- First gear of a toy-sized right-angle drive, on the motor's shaft.
- Shaft: 2 mm, lightly knurled, standing 9 mm out of the motor's front.
- It drives a 28-tooth crown gear at 28:9; module 0.5, 20 degree pressure angle.
- The crown's axis crosses the shaft's at a right angle, 14.25 mm from the motor's front. Its teeth lie 6.8 to 8.1 mm from that axis, with roots 3.05 mm from the shaft's axis.
- A small gear of 3.4 mm radius turns on the crown's axis, straight ahead of the shaft.
- Up to 9,600 rpm; 2.5 mN m stalled. Greased.
- It goes into the crown blind, with the motor, through a 6.2 mm hole in the gearbox.
- Across the shaft from the crown, the face of another gear lies 3.15 mm from the shaft's axis.

The ratio fixes nine teeth, few enough to undercut and leave little metal round a 2 mm shaft. A profile shift of 0.4 module thickens them and lifts the root to 1.82 mm radius, which leaves 0.84 mm over the bore. The tips reach 2.9 mm and clear the crown's roots by 0.15 mm, the gear across the shaft by 0.25 mm and the gearbox's hole by 0.2 mm all round.

At stall the teeth carry only 2.5/2.25 = 1.1 N, so moulded acetal is enough, and it runs quietly.

The bore is 1.97 mm: 0.03 mm tight, with the knurl to stop it turning. The pinion is 4.6 mm long and flush with the shaft's end, so it spans the crown's 1.3 mm of tooth with room at both ends and stops 1.8 mm short of the small gear ahead. A 0.3 mm chamfer on the leading end lets the teeth find their way in.

The part in CadQuery (millimetres):

```python
"""Motor pinion. Its motor end is z = 0, 4.4 mm from the motor's front; +z points away from the motor."""

from math import acos, cos, hypot, pi, radians, sin, tan
import cadquery as cq

LEAD_IN = 0.3


class Gear:
    def __init__(self, teeth, module, shift, addendum, dedendum):
        self.teeth = teeth
        self.module = module
        self.shift = shift
        self.addendum = addendum
        self.dedendum = dedendum


MODULE = 0.5
PRESSURE = 20
BACKLASH = 0.05
ROOT_FILLET = 0.35
MOTOR_PINION = Gear(9, MODULE, 0.4, 0.9, 1.25)
PRESS = 0.03
MOTOR_PINION_L = 4.6
ROTOR_SHAFT = 2


def polar(radius, angle):
    return radius * cos(angle), radius * sin(angle)


def turned(*points):
    """A solid of revolution about z, from its (r, z) corners."""
    return cq.Workplane("XZ").polyline(points).close().revolve(360, (0, 0), (0, 1))


def bore(d, mouth, floor, lead=LEAD_IN):
    """What a core pin takes away: a hole with a lead-in at its mouth."""
    way = 1 if floor > mouth else -1
    return turned((0, mouth), (d / 2 + lead, mouth), (d / 2, mouth + way * lead), (d / 2, floor), (0, floor))


def radius_at(gear, height):
    """The radius that lies so many modules outside the gear's shifted pitch circle."""
    return gear.module * (gear.teeth / 2 + gear.shift + height)


def base_radius(gear):
    return gear.module * gear.teeth / 2 * cos(radians(PRESSURE))


def half_tooth(gear, radius):
    """Half the angle that an involute tooth fills at that radius."""
    angle, roll = radians(PRESSURE), acos(min(1, base_radius(gear) / radius))
    thickness = gear.module * (pi / 2 + 2 * gear.shift * tan(angle)) - BACKLASH
    return thickness / (gear.module * gear.teeth) + tan(angle) - angle - tan(roll) + roll


def spur(gear, length):
    """A spur gear with rounded roots, and a tooth on +x."""
    root, tip, corner = radius_at(gear, -gear.dedendum), radius_at(gear, gear.addendum), ROOT_FILLET * gear.module
    start = base_radius(gear)  # the flank runs on radially inside the base circle
    halfway = (start + tip) / 2
    foot, waist, land = (half_tooth(gear, r) for r in (start, halfway, tip))
    step = 2 * pi / gear.teeth

    outline = cq.Workplane("XY").moveTo(*polar(root, -foot))
    for middle in (k * step for k in range(gear.teeth)):
        outline = (
            outline.lineTo(*polar(start, middle - foot))
            .threePointArc(polar(halfway, middle - waist), polar(tip, middle - land))
            .lineTo(*polar(tip, middle + land))
            .threePointArc(polar(halfway, middle + waist), polar(start, middle + foot))
            .lineTo(*polar(root, middle + foot))
            .lineTo(*polar(root, middle + step - foot))
        )
    return (
        outline.close()
        .extrude(length)
        .edges("|Z")
        .filter(lambda e: hypot(e.Center().x, e.Center().y) < root + 0.01)
        .fillet(corner)
    )


nose = radius_at(MOTOR_PINION, MOTOR_PINION.addendum) - LEAD_IN  # the teeth's ends find their way into the crown
cone = turned((0, 0), (nose + MOTOR_PINION_L, 0), (nose, MOTOR_PINION_L), (0, MOTOR_PINION_L))

result = (
    spur(MOTOR_PINION, MOTOR_PINION_L)
    .intersect(cone)
    .cut(bore(ROTOR_SHAFT - PRESS, 0, MOTOR_PINION_L))
)
```
